Two steering arms on a cart are linked by a flat tie bar, and each joint must swing 30 degrees both ways after its nut is fully tight.

Datum is the arm's top face. The arm is 4 mm steel with an 8.5 mm hole. The tie bar lies above it, 3 mm thick, with an 11.5 mm hole. Below the arm come a 1.6 mm washer and an M8 lock nut, 9.2 mm high. If a wheel jams while someone leans on the handle, the bar pushes on one joint with 2.5 kN.

Fitters have only a 13 mm spanner. The joint sits low between the wheels, in their spray. 100,000 a year, two to a cart; nothing may be turned on a lathe.

With an ordinary bolt the nut would clamp the tie bar. Here a shoulder, 11 mm across and 4 mm long, seats on the arm. The nut tightens against that, and the 3 mm bar keeps 1 mm of float and turns on the shoulder.

The jam load bears on the bar's hole with 2,500/(11 x 3) = 76 MPa. The M8 thread's 36.6 mm² sees 68 MPa in shear. I use 23MnB4 bolt steel, hardened to 28 HRC, which leaves margin for bending and knocks.

The head is 13 mm across flats for the one spanner. A 17 mm collar under it covers the 11.5 mm hole, so the bar cannot lift off. The threaded end is 18 mm long: arm, washer and nut use 14.8 mm. The stepped shape is cold headed, then zinc plated.

CAD program (OpenSCAD, mm):

```openscad
// Shoulder bolt. z = 0 is the collar's underside; the arm's top face, the brief's datum, lies at z = -4.

$fn = 96;

SHOULDER_D = 11;
SHOULDER_L = 4;
STUD_D = 8;
STUD_L = 18;
HEAD_AF = 13;
HEAD_H = 7;
COLLAR_D = 17;
COLLAR_T = 1.5;

// Shank of diameter d that reaches down to z = -l and is rooted in the collar.
module shank(d, l) {
    translate([0, 0, -l])
        cylinder(d = d, h = l + COLLAR_T / 2);
}

union() {
    cylinder(d = HEAD_AF / cos(30), h = HEAD_H, $fn = 6);
    cylinder(d = COLLAR_D, h = COLLAR_T);
    shank(SHOULDER_D, SHOULDER_L);
    shank(STUD_D, SHOULDER_L + STUD_L);
}
```
